We need the middle floor of a small indoor robot. It carries the computer above the drive electronics. Positions are in mm from the robot's centre, x to the side, y to the rear.

- Four pillars, 7 across flats with M4 studs, stand at x ±70, y ±30, below and above this floor. They pass on 25 N from the robot's top.
- Computer: 127 square, 140 g, M3 holes on a 119 square, with 6 mm of air beneath.
- Antenna: M3 stud at x 70, y 56.
- Cable socket: 46 × 14, M3 ears 55 apart, centred at y 105; its plug is pushed in from the rear. Leads drop from it to the boards below, within x ±15, y 80 to 90.
- Camera bracket: hangs underneath on two M3 screws at x ±25, y −59.

Build quantity is 50 a year.

Everything here bolts to one plane, and the pillars clamp that plane between them. The 25 N from above therefore only squeezes it at four spots. A flat sheet is enough: 2 mm aluminium 5052-H32, laser cut, about 95 g.

The main field is 154 × 138 mm, which leaves 7 mm from each pillar's centre to the edge. A tongue 66 wide runs back to y 112 for the cable socket. The plug pushes along the sheet, in its stiff direction. A window of 48 × 26 in the tongue lets the leads straight down and leaves 9 mm of metal on each side.

A round opening, 80 across, lets air reach the computer's underside.

Computer, antenna and socket get 4.2 mm holes for clinched standoffs and nuts, since 2 mm of aluminium holds too little M3 thread. The pillars' 4.5 holes and the bracket's 3.4 holes are plain clearance.

CAD program (CadQuery, mm):

```python
"""Deck."""

import cadquery as cq

SHEET = 2
PILLAR_AT = (70, 30)
DECK_SIZE, DECK_WINDOW, DECK_TONGUE, TONGUE_WINDOW = (154, 138), 80, (66, 112), (48, 26, 82)
HARNESS_Y = 105
HARNESS_HOLES = 55
STANDOFF_D = 4.2
COMPUTER_HOLES = 119
ANTENNA_AT = (70, 56)
DEPTH_HOLES = 50
SHELF_HOLE_Y = -59
CLEAR = {2.2: 2.5, 2.9: 3.2, 3: 3.4, 4: 4.5}


def grid(a, b):
    return [(x * a / 2, y * b / 2) for x in (1, -1) for y in (-1, 1)]


PILLARS = grid(2 * PILLAR_AT[0], 2 * PILLAR_AT[1])
HARNESS_SCREWS = [(s * HARNESS_HOLES / 2, HARNESS_Y) for s in (-1, 1)]
SHELF_SCREWS = [(s * DEPTH_HOLES / 2, SHELF_HOLE_Y) for s in (-1, 1)]


def rounded_plate(width, height, y=0):
    return (
        cq.Workplane("XY", origin=(0, y, 0))
        .rect(width, height)
        .extrude(SHEET)
        .edges("|Z")
        .fillet(5)
    )


deck = (
    rounded_plate(*DECK_SIZE)
    .union(rounded_plate(*DECK_TONGUE, y=DECK_TONGUE[1] / 2))
    .cut(rounded_plate(*TONGUE_WINDOW))
    .faces(">Z")
    .workplane(origin=(0, 0, SHEET))
    .hole(DECK_WINDOW)
    .pushPoints(PILLARS)
    .hole(CLEAR[4])
    .pushPoints(SHELF_SCREWS)
    .hole(CLEAR[3])
    .pushPoints([*grid(COMPUTER_HOLES, COMPUTER_HOLES), ANTENNA_AT, *HARNESS_SCREWS])
    .hole(STANDOFF_D)
)

result = deck
```
